- One of two plates that join the servos at the ends of a robot's thigh. It lies on the right side of both thighs.
- Datum: the lower servo's axis, on the plane where the plate lies; y back, z up.
- Lower servo: M2.5 threads at (y, z) = (-9, -9) and (9, 20). On its axis turn a 9 mm hub and a 19 mm disc, whose near side is 2.0 mm off the plane.
- Upper servo, with a pad that brings it to the same plane: M2.5 threads at (-9.9, 89.1), (-5.3, 64.5), (11.7, 93.1) and (16.3, 68.5). Its side is to be covered from its lower end up to its axis at z = 96.
- Cross-piece between the plates: M2.5 nuts at (-3, 43) and (13, 43).
- Loads: half of 1.9 N m in the plate's plane, and 84 N along it.
- 1,000 a year, two in each robot.

Every fixing lies in one plane, so the part stays flat and only needs laser cutting. One drawing serves both legs, as the plate goes on the right of each.

The turning disc sets the thickness. It runs 2.0 mm off the plane, and 1.5 mm sheet leaves it 0.5 mm. Strength doesn't ask for more. At the 10 mm hub hole, about 17 mm of width remains, so 84 N gives 84 / (17 × 1.5) = 3 MPa. The lower servo's two screws are 34 mm apart and take 0.95 N m / 0.034 m = 28 N each.

The upper end follows the tilted servo and covers its side up to the axis, with about 5 mm in front of the forward screws. The lower end is trimmed close to the servo case. A spare clearance hole and three 2 mm holes are cut as well. The material is 5052-H32, anodised.

The part in build123d (millimetres):

```python
"""Broad thigh plate."""

import math
from build123d import *

SHEET = 1.5
CLEAR = 2.9
SMALL_HOLE = 2
HUB_HOLE = 10  # round the lower servo's 9 mm hub
SERVO_FACE = 16
SERVO_SHORT = 13
HIP_LONG = 34
FACE_ACROSS, FACE_SHORT, FACE_LONG = 9, 9, 20  # M2.5 in the faces
HIP_ACROSS, HIP_ROWS = 11, (-5, -30)
THIGH = 96
THIGH_SLANT = 10.5
STRAP_BACK = 18
STRAP_FOOT = -46
WEB_TOP = 51
WEB_DROP = 18
WEB_FRONT = -14
WEB_BACK = 18
WEB_HOLES = [(-3, 43), (13, 43)]
THIGH_HOLES = [(-7, 60), (-13, 17), (-12, 10)]  # spare, in the broad plate
FRONT = Plane.XZ
SIDE = Plane.YZ
FAR = 150
sin, cos = (lambda a: math.sin(math.radians(a))), (lambda a: math.cos(math.radians(a)))


def outline(*corners):
    """A face through corners (u, v), or (u, v, radius) where they are rounded."""
    spots, turns = [Vector(c[0], c[1]) for c in corners], []
    for k, (spot, corner) in enumerate(zip(spots, corners)):
        back, ahead = (spots[k - 1] - spot).normalized(), (spots[(k + 1) % len(spots)] - spot).normalized()
        if len(corner) > 2 and corner[2]:
            half = math.acos(back.dot(ahead)) / 2
            run, rise = corner[2] / math.tan(half), corner[2] / math.sin(half) - corner[2]
            turns.append((spot + back * run, spot + (back + ahead).normalized() * rise, spot + ahead * run))
        else:
            turns.append((spot,))
    edges = []
    for turn, following in zip(turns, turns[1:] + turns[:1]):
        if len(turn) == 3:
            edges.append(Edge.make_three_point_arc(*turn))
        if (following[0] - turn[-1]).length > 1e-5:
            edges.append(Edge.make_line(turn[-1], following[0]))
    return Face(Wire(edges))


def level(plane, at):
    """The sketch plane, moved to that coordinate."""
    return plane.offset(-at if plane is FRONT else at)


def pad(plane, face, start, end, mode=Mode.ADD):
    """Extrudes a sketch between two coordinates."""
    with BuildSketch(level(plane, (start + end) / 2)) as sketch:
        add(face)
    extrude(sketch.sketch, amount=abs(end - start) / 2, both=True, mode=mode)


def pocket(plane, face, start=-FAR, end=FAR):
    pad(plane, face, start, end, Mode.SUBTRACT)


def holes(plane, points, d, start=-FAR, end=FAR):
    with BuildSketch() as sketch:
        with Locations(*points):
            Circle(d / 2)
    pocket(plane, sketch.sketch, start, end)


FACE_HOLES = [(-FACE_ACROSS, FACE_SHORT), (FACE_ACROSS, -FACE_LONG), (FACE_ACROSS, FACE_SHORT), (-FACE_ACROSS, -FACE_LONG)]
HIP_HOLES = [(u, v) for u in (-HIP_ACROSS, HIP_ACROSS) for v in HIP_ROWS]
THIGH_SCREWS = [(u, -v) for u, v in FACE_HOLES[:2]]


def on_thigh(y, z, *radius):
    """Turns a place on the tilted upper servo, measured across and along it from the point (0, THIGH) on its axis, into the plate's y and z."""
    return (y * cos(THIGH_SLANT) - z * sin(THIGH_SLANT), THIGH + y * sin(THIGH_SLANT) + z * cos(THIGH_SLANT), *radius)


def thigh_plate(front_edge, hip_screws):
    """About the lower servo's axis, z up the thigh; x = 0 is the outside, and the plate lies on the servos at x = SHEET. The front edge runs from the top down."""
    end = SERVO_SHORT
    pad(SIDE, outline((-end, -end, 4), (end, -end, 8), (end, 16, 3), (WEB_BACK, 21, 3), (WEB_BACK, 38, 8), on_thigh(STRAP_BACK, STRAP_FOOT, 8), on_thigh(STRAP_BACK, 0, 5.5), *front_edge), 0, SHEET)
    holes(SIDE, [(0, 0)], HUB_HOLE)
    holes(SIDE, [*THIGH_SCREWS, *WEB_HOLES, (WEB_HOLES[1][0], 27), *[on_thigh(*p) for p in hip_screws]], CLEAR)


with BuildPart() as plate:
    thigh_plate([on_thigh(-SERVO_FACE, 0, 5.5), on_thigh(-SERVO_FACE, -HIP_LONG, 8), (WEB_FRONT, WEB_TOP, 8), (WEB_FRONT, WEB_TOP - WEB_DROP, 3), (-17, 27, 5)], HIP_HOLES)
    holes(SIDE, THIGH_HOLES, SMALL_HOLE)

result = plate.part
```
